- Base of a car's tailgate latch. It takes every load to two M6 bolts.
- Datum: x from the centreline, y up from the latch's lower edge.
- Bolts at (±31.5, 23), 5 mm pegs at (±26.25, 36); at least 0.5 mm of adjustment each way.
- Four studs are riveted in: tails 8 mm at (-10, 20), 7.5 mm at (13.3, 38), 6.5 mm at (-13.3, 38) and (-13.3, 7.5). They bring 9 kN upward, 12.65 mm in front of the plate; it may bend but not break.
- A 5 mm rivet at (7.5, 27), flush in front, carries a lever behind. The lever's tab comes forward through the plate: 11 mm wide, 2.5 mm thick, outer face 22.2 mm below the pivot. Its bend from the lever, 2.5 mm in inside radius, sits in the plate's window and needs room there. It swings from 8° clockwise to 12° anticlockwise, and the plate stops it at both ends.
- The lever's spring, 1.5 mm wire, hooks in at (0.5, 38).
- A gasket rim 1.2 mm thick surrounds the plate, 84 x 46 mm outside, corners 14.5 mm.
- 30,000 a year; rain and salt.

The 9 kN acts well in front of the plate and bends it. I estimate 990 MPa at 3 mm thickness, still to be tested, so it is 42CrMo4 hardened to 38 HRC. It is pierced and blanked from annealed coil, then hardened, tumbled and electrocoated against salt.

The gasket rim leaves 81.6 x 43.6 mm. Holes of 7.5 mm for the bolts and 6.5 mm for the pegs give 0.75 mm each way. The lever's rivet gets a 90° countersink, 8 mm wide, in the front face.

The side edges of the tab's window are the lever's stops. The tab's corners swing on a radius of 22.9 mm, wider than its face at 22.2, so the window reaches 1.5 mm past that face. That leaves a web of only 2.3 mm below, less than the plate's thickness: a spot to check for bulging. The spring's tip leans on the side of a 4 mm hole, which is wide enough to punch through 3 mm.

The model, in CadQuery:

```python
"""Mounting plate."""

import math

import cadquery as cq

FLANGE_W, FLANGE_H, FLANGE_R = 84, 46, 14.5
MID = FLANGE_H / 2
LIP = 1.2
PLATE_T = 3
BOLT_PITCH, BOLT_HOLE = 63, 7.5  # M6 bolts, with room to adjust
PEG_PITCH = 52.5
PEG_Y = 36
PEG_HOLE = 6.5
LEVER_T = 2.5
CLAW_AT = cq.Vector(-10, 20)
PAWL_AT, LEVER_AT = cq.Vector(13.3, 38), cq.Vector(7.5, 27)
STOP_AT, TIE_AT = cq.Vector(-13.3, 38), cq.Vector(-13.3, 7.5)  # the upper tie stops the claw when it opens, the lower one when it shuts
CLAW_STUD = dict(rear=8)
PAWL_STUD = dict(rear=7.5)
TIE_STUD = dict(rear=6.5)
STUDS = (CLAW_AT, CLAW_STUD), (PAWL_AT, PAWL_STUD), (STOP_AT, TIE_STUD), (TIE_AT, TIE_STUD)
LEVER_TAIL, LEVER_SINK = 5, 8  # it is riveted flush into a countersink, under the housing
PULL = 20
LEVER_REST = -8
BEND_R = 2.5
TAB_REACH = 22.2
TAB_W = 11
TAB_ROOM = 1.5  # the window reaches so far past the tab's face, which leaves its swinging corners 0.5
LEVER_SPRING = dict(wire=1.5, fixed=(-7, 11))
ANCHOR_HOLE = 4  # the lever spring's fixed tip is turned up into this hole of the mounting plate


def turned(x, y, angle):
    a = math.radians(angle)
    return cq.Vector(x * math.cos(a) - y * math.sin(a), x * math.sin(a) + y * math.cos(a))


def tab_window(depth):
    """The way of the lever's tab, from its outer face inward. In the mounting plate, its ends stop the lever."""
    half, near, far, pulled = TAB_W / 2, depth + 0.8 - TAB_REACH, -TAB_REACH - TAB_ROOM, LEVER_REST + PULL
    corners = turned(-half, near, LEVER_REST), turned(-half, far, LEVER_REST), cq.Vector(0, far), turned(half, far, pulled), turned(half, near, pulled)
    return (
        cq.Workplane("XY")
        .polyline([LEVER_AT + p for p in corners])
        .close()
        .extrude(-PLATE_T)
        .edges("|Z").edges("not <Y").fillet(1)
        .edges("|Z").edges("<Y").fillet(20)
    )


def row(pitch, y):
    return (-pitch / 2, y), (pitch / 2, y)


plate = (
    cq.Workplane("XY")
    .moveTo(0, MID)
    .rect(FLANGE_W - 2 * LIP, FLANGE_H - 2 * LIP)
    .extrude(-PLATE_T)
    .edges("|Z").fillet(FLANGE_R - LIP)
    .cut(tab_window(LEVER_T + BEND_R))
)
plate = plate.pushPoints(row(BOLT_PITCH, MID)).hole(BOLT_HOLE)
plate = plate.pushPoints(row(PEG_PITCH, PEG_Y)).hole(PEG_HOLE)
for at, stud in STUDS:
    plate = plate.pushPoints([at]).hole(stud["rear"])
plate = plate.pushPoints([LEVER_AT]).cskHole(LEVER_TAIL, LEVER_SINK, 90)

tip = cq.Vector(*LEVER_SPRING["fixed"])
anchor = LEVER_AT + tip - turned(tip.x, tip.y, 90).normalized() * ((ANCHOR_HOLE - LEVER_SPRING["wire"]) / 2)
plate = plate.pushPoints([anchor]).hole(ANCHOR_HOLE)

result = plate
```
